- Right-hand side of a drawer on side-mounted ball slides.
- Datum: x from mid-width, y from the cabinet's mid-depth with the front negative, z from this board's lower edge.
- Cabinet wall: x = 376. The slide needs 12.7 to 13.2 mm between wall and drawer.
- Slide: 4 x 10 screws through 1.2 mm steel at z = 55: two in upright slots at y = −157 and 41, to set the front's gaps, then two in round holes at y = −173 and 57, to lock the rail.
- Front: flat seat at y = −229, with 6 mm dowels, 17 mm proud, at z = 32 and 121.
- Bottom: 6 thick, underside at z = 10, edge at x = 355.5.
- Back: 12 thick, y = 177 to 189, end at x = 355; 3.5 mm countersunk screws enter it from outside at z = 32 and 121.
- Free space: up to z = 163, and back to y = 221.9 at x = 363, where the cabinet's back curves in.
- Loads: 150 N from the bottom; 133 N down at the front's outer face, y = −262.
- Hands brush the top edge. 6,000 a year.

The slide fixes the outer face: at x = 363 it has 13 mm of room, near the middle of its range. I use 12 mm plywood, sawn from strip, 430 mm long and 153 mm high. That leaves 10 mm free above.

The thickness has to take cuts from both faces. The bottom's groove is 6.5 mm wide and 5 mm deep and leaves 7 mm. The housing for the back is 4 mm deep and leaves 8 mm, and its shoulders take any push along the drawer. It is open below, so the two screws hold the joint shut and also carry what the bottom puts on the back: at most 150 / 2 = 75 N each, which is little for a 3.5 mm screw. The board runs on 12 mm behind the back, so the housing has wood on both sides.

Slide pilots are 9.5 mm deep and don't break through. They serve the slots; the locking screws go in once the gaps are set, so the board has no pilots for them. Since the slots can slip, the locking screws carry the weight. With 133 N at the front, the forward one takes 133 x 319 / 230 = 184 N, or 184 / (4 x 8.8) = 5 N/mm² on the wood. Dowel holes, 19 mm deep, sit mid-thickness. All four long edges are rounded to 4 mm for the hands.

The model, in FreeCAD:

```python
"""Drawer right side."""

import FreeCAD as App
import Part
from FreeCAD import Vector

DEPTH = 524
SEAM = 376  # mid-width to the face of the cabinet wall
FRONT_H = 190
BOX_T, SIDE_R, SIDE_DROP = 12, 4, 25
SIDE_L, SIDE_Y, SIDE_LIFT = 430, -229, 12  # length and front end of a side, and its height over the front's lower edge
BACK_Y = 177
DADO = 4
BOTTOM_T, GROOVE_Z, GROOVE_DEPTH, PLAY = 6, 10, 5, 0.5
GROOVE_W = BOTTOM_T + PLAY
PIN_D, PIN_L, PIN_IN_FACE = 6, 25, 8  # drawer dowels
JOINT_INSET = 32  # dowels and screws from the edges of a side
WOOD_SCREW_D = 3.5
WOOD_SCREW_HOLE = 4
SLIDE_ROOM = 13
DRAWER_SLOTS = (51, 249)
SLIDE_Y, SLIDE_Z = -208, 55  # front end, and height over a side's lower edge
SCREW_PILOT = 2.8
DRAWER_SCREW_L = 10
BOX_OUT = SEAM - SLIDE_ROOM
BOX_IN = BOX_OUT - BOX_T


def side_height(front_h):
    return front_h - SIDE_LIFT - SIDE_DROP


def joint_levels(front_h):
    """Heights of the dowels and screws over the lower edge of a drawer's box."""
    return JOINT_INSET, side_height(front_h) - JOINT_INSET


front_h = FRONT_H
joints = joint_levels(front_h)

board = Part.makeBox(BOX_T, SIDE_L, side_height(front_h), Vector(BOX_IN, SIDE_Y, 0))
long_edges = [e for e in board.Edges if abs(e.tangentAt(e.FirstParameter).y) > 0.999]
board = board.makeFillet(SIDE_R, long_edges)

# groove for the bottom
groove = Part.makeBox(
    2 * GROOVE_DEPTH, DEPTH, GROOVE_W, Vector(BOX_IN - GROOVE_DEPTH, -DEPTH / 2, GROOVE_Z)
)
# housing for the back
housing = Part.makeBox(
    2 * DADO, BOX_T + PLAY, front_h, Vector(BOX_IN - DADO, BACK_Y - PLAY / 2, 0)
)
board = board.cut(groove).cut(housing)

# dowel holes in the front end
for z in joints:
    start = Vector(BOX_IN + BOX_T / 2, SIDE_Y, z)
    board = board.cut(
        Part.makeCylinder(PIN_D / 2, PIN_L - PIN_IN_FACE + 2, start, Vector(0, 1, 0))
    )

# screws into the back
inward = Vector(-1, 0, 0)
for z in joints:
    start = Vector(BOX_OUT, BACK_Y + BOX_T / 2, z)
    board = board.cut(Part.makeCylinder(WOOD_SCREW_HOLE / 2, BOX_T, start, inward))
    # 90 degree countersink, twice the screw's diameter
    board = board.cut(Part.makeCone(WOOD_SCREW_D, 0, WOOD_SCREW_D, start, inward))

# pilot holes for the slide
for y in DRAWER_SLOTS:
    start = Vector(BOX_OUT, SLIDE_Y + y, SLIDE_Z)
    board = board.cut(
        Part.makeCylinder(SCREW_PILOT / 2, DRAWER_SCREW_L - PLAY, start, inward)
    )

result = board
Part.show(result)
```
